A copper coil measures the wall temperature of a sensor tube. It needs a carrier that insulates it from the steel, yet keeps it close to the tube's temperature.

Datum: the tube's rear end.

- The tube is 14 mm outside. The carrier slides on from the rear and must stay put for good.
- A rib of the case surrounds the tube 11.9 mm forward of the datum; the carrier must fit between the two.
- The winding is 203 turns of 0.125 mm enamelled wire, 8 mm long and 0.6 mm deep, held by varnish. It needs a margin at each end.
- A circuit board passes on both sides in a slot 17.2 mm wide, centred on the tube. The finished coil must not touch it.
- 0.8 V; 5 to 40 °C; in air.
- 3,000 a year.

The radial space decides this part. From the 14 mm tube to the 17.2 mm slot there are 1.6 mm a side, and the winding takes 0.6.

A plain ring of phenolic tube does the job: it insulates, takes varnish and epoxy, and only has to be sawn to length. The bore is 14.2 mm, which leaves 0.1 mm a side for glue. The outside is 15 mm, so the wall is 0.4 mm. Wound, it measures 16.2 mm and clears the board by 0.5 mm a side. A 1 mm wall would bring it to 17.4 mm and foul the slot. The thin wall also lets the copper follow the tube's temperature closely.

The length is 11 mm: 8 mm of winding and 1.5 mm bare at each end, so that no turn slips over the edge. It fits the 11.9 mm available. Flanges are left out, since the varnish holds the turns.

The part in build123d (millimetres):

```python
"""Coil former. z = 0 is its front end, 11.5 mm forward of the tube's rear end; z runs to the rear."""

from build123d import *

COIL_L = 8
FORMER_D, FORMER_BORE, FORMER_END = 15, 14.2, 1.5  # insulates the winding from the tube
d = FORMER_D
length = COIL_L + 2 * FORMER_END
bore = FORMER_BORE

with BuildPart() as piece:
    with BuildSketch():
        Circle(d / 2)
        if bore:
            Circle(bore / 2, mode=Mode.SUBTRACT)
    extrude(amount=length)

result = piece.part
```
